- Drives the last gear stage in a slim milling head.
- Mate: a hardened spur idler, module 8, 25 teeth, 20 degrees, 90 mm face; centre distance 176 mm.
- Shaft: involute splines, module 2, 43 teeth, 20 degrees (not the usual 30), 90 mm outside diameter, centred on the flanks. The shaft is pushed through the gear at assembly.
- Along the shaft, from its middle: the idler's face runs from 88 to 178. A spacer of 108 mm diameter ends at 76, and a bearing's inner ring begins at 195.75. The gear must fill the space between these two and pass on their clamping force.
- Torque 3,650 N m, up to 200 rpm, both ways, with interrupted cutting.
- Wet with gear oil. Six a year.

The centre distance fixes the teeth: 2 x 176 / 8 - 25 = 19. The pitch diameter is 152, so the tooth load is 3,650 / 0.076 = 48 kN. Over a 90 face at module 8, with a form factor of 0.31, that is about 215 MPa of bending, with shocks on top. That calls for 16MnCr5, case-hardened and ground after hobbing.

The splines are broached right through the hub. They leave 66 - 45.4 = 20.6 mm of metal under the tooth roots, about two and a half modules.

The hub is 119.75 long, so it fills the space between spacer and bearing and needs no extra rings. Beyond the teeth it is turned down to 113, below the 132 root circle, so the hob runs out freely on both sides. A 1 mm radius where hub meets gear face keeps a hardening crack from starting there, and the hub's outer edges are chamfered.

CAD program (build123d, mm):

```python
"""Third pinion."""

import math
from build123d import *

def row(first, last, count):
    return [first + (last - first) * k / (count - 1) for k in range(count)]


def both(half):
    return (-half, half)


CUT = Mode.SUBTRACT
SIDES = (-1, 1)
EAST = (1, 0, 0)
NORTH = (0, 1, 0)
UP = (0, 0, 1)
KEYWAY = {24: (8, 4, 3.3), 32: (10, 5, 3.3), 35: (10, 5, 3.3), 42: (12, 5, 3.3), 55: (16, 6, 4.3), 80: (22, 9, 5.4), 100: (28, 10, 6.4)}  # DIN 6885: width, depth in shaft, in hub
SPLINE_MODULE = 2
KEY_CORNER = 0.76
LEAD_IN, SHOULDER_R = 1, 1  # on turned edges; in the corners of hardened pieces
TAPER = {30208: (40, 80, 19.75, 18, 16, 0.42), 30210: (50, 90, 21.75, 20, 17, 0.54), 30212: (60, 110, 23.75, 22, 19, 0.9), 30216: (80, 140, 28.25, 26, 22, 1.6), 30220: (100, 180, 37, 34, 29, 3.7),
         30313: (65, 140, 36, 33, 28, 2.4), 32310: (50, 110, 42.25, 40, 33, 1.9)}
PRESSURE_ANGLE = math.radians(20)
HOB_TIP = 0.2
STAGES = ((5, 20, 66), (6, 21, 60), (8, 19, 25))  # module and teeth; the last stage runs through an idler of 25
STAGE_Y = (both(35), (-175, -85), (88, 178))
HEAD_Y = 330
NOSE_Y = 250
SHAFT_D = 80
CAP_DEEP = 26
UPPER_SEAT, LOWER_SEAT = (half - CAP_DEEP - TAPER[30216][2] for half in (HEAD_Y, NOSE_Y))  # the inner rings bear here
CUTTER_HUB = 76
THIRD_SPLINES = 43


def outline(corners):
    """A face through the corners (u, v), or (u, v, radius) where they are rounded."""
    points, ends = [Vector(*corner[:2]) for corner in corners], []
    for k, corner in enumerate(corners):
        here, radius = points[k], corner[2] if len(corner) > 2 else 0
        back, ahead = (points[k - 1] - here).normalized(), (points[(k + 1) % len(points)] - here).normalized()
        half = math.radians(back.get_angle(ahead)) / 2
        reach = radius / math.tan(half)
        ends.append((here + back * reach, here + (back + ahead).normalized() * (radius / math.sin(half) - radius) if radius else None, here + ahead * reach))
    edges = []
    for k, (start, middle, end) in enumerate(ends):
        if (start - ends[k - 1][2]).length > 1e-6:
            edges.append(Edge.make_line(ends[k - 1][2], start))
        if middle is not None:
            edges.append(Edge.make_three_point_arc(start, middle, end))
    return Face(Wire(edges))


def oblong(us, vs, radius=0):
    return [(us[0], vs[0], radius), (us[1], vs[0], radius), (us[1], vs[1], radius), (us[0], vs[1], radius)]


def prism(axis, section, span, mode=Mode.ADD):
    """Extrudes a section along "x" (drawn in y, z), "y" (x, z) or "z" (x, y) over the span."""
    low, high = sorted(span)
    plane, way = {"x": (Plane.YZ.offset(low), EAST), "y": (Plane.XZ.offset(-low), NORTH), "z": (Plane.XY.offset(low), UP)}[axis]
    add(Solid.extrude(plane * (outline(section) if isinstance(section, list) else section), Vector(way) * (high - low)), mode=mode)


def turned(profile, mode=Mode.ADD):
    """Revolves a profile (radius, z) about z."""
    add(Solid.revolve(Plane.XZ * outline(profile), 360, Axis.Z), mode=mode)


def stepped(start, *steps, hole=0):
    """A shaft or sleeve along z from start, in steps (diameter, z of its end)."""
    profile = [(hole / 2, start)]
    for d, end in steps:
        profile += [(d / 2, profile[-1][1]), (d / 2, end)]
    turned([*profile, (hole / 2, profile[-1][1])])


def turned_edges(piece, inner):
    """The full circles about z: the corners at its shoulders, or its outer edges."""
    return [edge for edge in piece.edges().filter_by(GeomType.CIRCLE) if edge.is_closed and edge.arc_center.cross(Vector(UP)).length < 1e-6 and edge.is_interior == inner]


def lead_ins(piece):
    chamfer(turned_edges(piece, False), LEAD_IN)


def hub_keyway(d, span):
    """Toward +y, DIN 6885."""
    prism("z", oblong(both(KEYWAY[d][0] / 2), (0, d / 2 + KEYWAY[d][2]), KEY_CORNER), span, CUT)


def spline_d(splines):
    """The hub's bore and the shaft's outside."""
    return SPLINE_MODULE * (splines - 1), SPLINE_MODULE * (splines + 2)


def hub_splines(splines):
    return gear_section(SPLINE_MODULE, splines, 0, 1.2)


def flank_angle(r, pitch, teeth, backlash):
    """Half the angle that an involute tooth takes up at that radius."""
    roll = math.acos(min(pitch * math.cos(PRESSURE_ANGLE) / r, 1))
    return math.pi / teeth / 2 - backlash / pitch / 2 + math.tan(PRESSURE_ANGLE) - PRESSURE_ANGLE - math.tan(roll) + roll


def gear_section(module, teeth, backlash, addendum=1, dedendum=1.25, fine=False):
    """Involute teeth with the root that a hob's rounded tip leaves, the first on +x. On fine teeth, root and flank are an arc each."""
    pitch, step, angle, nose = module * teeth / 2, 2 * math.pi / teeth, PRESSURE_ANGLE, HOB_TIP * module
    tip, deep = pitch + addendum * module, dedendum * module - nose
    corner = step * pitch / 4 + backlash / 2 - deep * math.tan(angle) - nose / math.cos(angle)

    def on_root(slope):
        rolled = deep / math.tan(slope)
        along, out = rolled + nose * math.cos(slope), pitch - deep - nose * math.sin(slope)
        return math.hypot(along, out), step / 2 - math.atan2(along, out) + (rolled - corner) / pitch

    def point(r, turn):
        return Vector(r * math.cos(turn), r * math.sin(turn))

    def flank(through, way):
        return [Edge.make_three_point_arc(*[through[k] for k in arc[::way]]) for arc in ((0, 3, 5), (5, 9, 13))[::way]] if fine else [Edge.make_spline(through[::way])]

    side, edges = [on_root(angle + (math.pi / 2 - angle) * share ** 2) for share in row(1, 0, 7)[:-1]], []
    side += [(r, flank_angle(r, pitch, teeth, backlash)) for r in row(side[-1][0], tip, 9)[1:]]
    root, foot = side[0]
    for here in row(0, 2 * math.pi - step, teeth):
        rising, falling = ([point(r, here + way * half) for r, half in side] for way in SIDES)
        edges += [*flank(rising, 1), Edge.make_three_point_arc(rising[-1], point(tip, here), falling[-1]), *flank(falling, -1),
                  Edge.make_three_point_arc(falling[0], point(root, here + step / 2), point(root, here + step - foot))]
    return Face(Wire(edges))


def spur_teeth(module, teeth, span, hub):
    """A toothed rim round a hub or shaft, from that diameter outward."""
    prism("z", Face(gear_section(module, teeth, 0.03 * module).outer_wire(), [Wire.make_circle(hub / 2)]), span)


def hub_gear(module, teeth, face, hub, d=SHAFT_D, splines=0):
    """Its bore has so many splines, or else a keyway."""
    d = spline_d(splines)[0] if splines else d
    boss = d + (29 if splines else 26)
    with BuildPart() as gear:
        stepped(hub[0], (boss, hub[1]), hole=0 if splines else d)
        lead_ins(gear)
        spur_teeth(module, teeth, face, boss - 13)
        fillet([edge for edge in gear.edges().filter_by(GeomType.CIRCLE).filter_by_position(Axis.Z, *face) if edge.is_closed and abs(edge.radius - boss / 2) < 1e-6], SHOULDER_R)
        if splines:
            prism("z", (hub_splines(splines) + Face(Wire.make_circle(d / 2))).face(), hub, CUT)
        else:
            hub_keyway(d, hub)
    return gear.part


result = hub_gear(*STAGES[2][:2], STAGE_Y[2], (CUTTER_HUB, LOWER_SEAT), splines=THIRD_SPLINES)
```
